- Passes torque from a motor hub to a cam whose axis may lie 0.25 mm off the hub's, in any direction.
- Datum: the cam's face, 0. The hub's flange, 32 mm across, faces it at 2, and can draw back by 0.2 mm of end float, which leaves the disc free to slide.
- The cam has a slot 6 mm wide and 2.5 mm deep, straight across its face. The hub has two slots of the same width and depth at right angles to it, from 10.3 mm off the axis outward.
- The hub's 20 mm body passes through the middle.
- The cam carries a ball bearing, and holds it oval. Its inner ring, 40.1 mm outside at the widest, must not slide past 0, nor may its ball cage, whose inner edge is 39.5 mm across at the narrowest. Its outer ring, 44.5 mm inside at the narrowest, must stay free.
- Torque 2.7 N m at worst, either way, at up to 6,500 rpm, in grease. Turning play through both pairs of slots: 800 arcsec at most.
- Needed: 5,000 a year.

Two sliding pairs at right angles let the axes differ while the turn is passed on evenly. So the disc has two lugs on each face, one pair for the cam and one for the hub.

Play decides the fit. Lugs of 5.975 mm in 6 mm slots, bearing about 15 mm from the axis, give 2 x 0.025/15 rad, or some 690 arcsec. Ground flanks hold that, even after hardening. The disc is turned in C45 with a band on each face; the bands are milled down to lugs, hardened and ground. The load is small: 2.7 N m on a 27.5 mm circle is about 100 N a lug.

The lugs are 2.2 mm high, 0.3 mm short of the slots' floors, so the faces take the thrust. The disc is 2 mm thick, which leaves it the 0.2 mm of end float. Thrust toward the hub's flange carries the cam along with the inner ring pressed on it and closes this float, so the disc stops the ring at 0. At 42 mm across it covers the bearing's inner ring and reaches over the cage near the narrow axis, yet stays inside the outer ring. Its 21 mm bore clears the hub by 0.5 mm.

The model, in build123d:

```python
"""Coupling disc. Oldham disc: one pair of lugs slides in the cam, the other in the hub. The cam's face, the brief's 0, lies at z = 5 here"""

from build123d import *

LEAD = 0.3  # lead-in of small seats
CAM_Z = -2
CAM_W = 7
DISC_D, DISC_BORE, DISC_T = 42, 21, 2  # its rim keeps the ball cage in
SLOT_W = 6
LUG_W, LUG_L, LUG_H, LUG_PCD, LUG_R = SLOT_W - 0.025, 4.5, 2.2, 27.5, 1  # lugs and slots are ground; both pairs together have some 690 arcsec of play
DISC_Z = CAM_Z + CAM_W
HUB_FLANGE_Z = DISC_Z + DISC_T


def half_section(*corners):
    """A sketch to revolve, through corners given as (diameter, length)."""
    with BuildSketch(Plane.XZ) as section:
        with BuildLine():
            Polyline(*[(d / 2, z) for d, z in corners], close=True)
        make_face()
    return section.sketch


with BuildPart() as disc:
    revolve(half_section((DISC_BORE, DISC_Z), (DISC_D, DISC_Z), (DISC_D, HUB_FLANGE_Z), (DISC_BORE, HUB_FLANGE_Z)), Axis.Z)
    chamfer(disc.edges().filter_by(GeomType.CIRCLE), LEAD)
    for z, way, angle in ((DISC_Z, -1, 90), (HUB_FLANGE_Z, 1, 0)):
        with BuildSketch(Plane.XY.offset(z)):
            with PolarLocations(LUG_PCD / 2, 2, angle):
                RectangleRounded(LUG_L, LUG_W, LUG_R)
        extrude(amount=way * LUG_H)
        chamfer(disc.edges().group_by(Axis.Z)[-1 if way > 0 else 0], LEAD)

result = disc.part
```
